In the ring motor of a surveying instrument, a wave washer presses an aluminium friction ring onto vibrating teeth. If somebody turns the instrument by hand, something must slip before the teeth do. These parts lie on both sides of the washer and form that slipping joint.

- Wave washer: 49 mm inside, 59.2 outside, spring steel, pressing with 160 N.
- Friction ring: 46 to 60 mm across. The opposite face is flat steel.
- All of it sits in a 60.1 mm bore.
- Slip torque: above 0.8 N m, the motor's peak, and clearly below 1.3 N m, where the teeth let go.
- Thickness: up to 0.8 mm each; the housing's depth will follow.
- Dry, -20 to +50 °C.
- Two per motor and two motors per instrument: 12,000 a year.

With 160 N at a mean radius of 27 mm, a slip torque of 0.85 N m calls for a friction of 0.2. Bare steel on aluminium is less predictable and would score the friction ring. A smooth PET sheet against metal comes near 0.2 dry; the first motors have to confirm it.

The sheet is a plain ring, 59.8 mm outside and 47 inside. That leaves 0.15 mm to the bore all round, so the bore centres it, and it covers the whole washer. At 0.5 mm it is stiff enough to lie flat and to spread the load of the washer's crests.

Because it has no holes or tabs, it can lie either way up and slip on either face. A steel-rule die cuts it from sheet stock, which already has the even thickness that the preload depends on.

The part in CadQuery (millimetres):

```python
"""Clutch sheet."""

import cadquery as cq

RING_OUT, RING_IN = 30, 22.5
CLUTCH = 0.5

result = (
    cq.Workplane("XY")
    .circle(RING_OUT - 0.1)
    .circle(RING_IN + 1)
    .extrude(CLUTCH)
)
```
